300 lids a year are wanted for a hand-operated vacuum valve. The lid holds the drive and clamps the bellows unit. Heights are from its underside.
- Body flange: 56.4 mm across, with four M4 threads on a 49.5 mm circle, starting 0.15 mm below the underside. The screws are 10 mm long, with heads 7 mm across and 4 mm high, and need 5 mm of thread.
- Bellows ring: 42.9 mm across with a 25 mm bore, to be centred and clamped with its top at 1.25 mm.
- Drive bush: 17.55 mm across, pressed in from below, with a 20 mm shoulder at 1.25 mm and its end at 9.2 mm.
- A knob turns above. Its hub, 34 mm across, comes as low as 10.1 mm.
- The air inside the bellows must get in and out.
- Thrust up to 4.2 kN upwards; the screws pull 13 kN. Baked at 200 °C.

The drive pushes up in the middle while the screws hold down the rim, so the lid works as a plate in bending. I make it 9.2 mm thick, flush with the bush, in 304; it sees no vacuum. The thrust enters through the bush's shoulder, so the press fit doesn't carry it.

A 43 mm register 1.25 mm deep centres the bellows ring, and the 17.5 mm bush seat is bored with it. Both have 0.4 mm lead-ins.

The screws are only 10 mm long, so their heads are sunk. Their seats are 4.4 mm deep, which puts the heads 0.4 mm under the top and leaves 4.8 mm of metal beneath, and 5 mm of screw for the thread. The seats run out through the rim, so a cutter can enter from the side.

A 1.8 mm hole at 11.4 mm radius lets the bellows breathe. It comes out between the bush's shoulder and the ring's bore.

The part in CadQuery (millimetres):

```python
"""Bonnet."""

import cadquery as cq

LEAD_IN = 0.4
FLANGE_D = 56.4
SEAM = 0.3
REGISTER_D, REGISTER_DEPTH = 43, 1.25  # centres the bellows ring
BONNET_T, BONNET_CHAMFER = 9.2, 0.6
BOLTS, BOLT_PCD, BOLT_ANGLE = 4, 49.5, 45
BOLT_HOLE, NOTCH_W, NOTCH_DEPTH = 4.3, 7.3, 4.4
VENT_D, VENT_R = 1.8, 11.4
BUSH_SEAT = 17.5

# half section: radius, height
profile = [
    (REGISTER_D / 2 + LEAD_IN, 0),
    (FLANGE_D / 2 - SEAM, 0),
    (FLANGE_D / 2, SEAM),
    (FLANGE_D / 2, BONNET_T - BONNET_CHAMFER),
    (FLANGE_D / 2 - BONNET_CHAMFER, BONNET_T),
    (BUSH_SEAT / 2, BONNET_T),
    (BUSH_SEAT / 2, REGISTER_DEPTH + LEAD_IN),
    (BUSH_SEAT / 2 + LEAD_IN, REGISTER_DEPTH),
    (REGISTER_D / 2, REGISTER_DEPTH),
    (REGISTER_D / 2, LEAD_IN),
]

bonnet = cq.Workplane("XZ").polyline(profile).close().revolve(360, (0, 0), (0, 1))

result = (
    bonnet.copyWorkplane(cq.Workplane("XY", origin=(0, 0, BONNET_T)))
    # seats of the screw heads, open to the rim
    .polarArray((BOLT_PCD + NOTCH_W) / 2, BOLT_ANGLE, 360, BOLTS)
    .slot2D(2 * NOTCH_W, NOTCH_W)
    .cutBlind(-NOTCH_DEPTH)
    .polarArray(BOLT_PCD / 2, BOLT_ANGLE, 360, BOLTS)
    .hole(BOLT_HOLE)
    .pushPoints([(VENT_R, 0)])  # the bellows breathes here
    .hole(VENT_D)
)
```
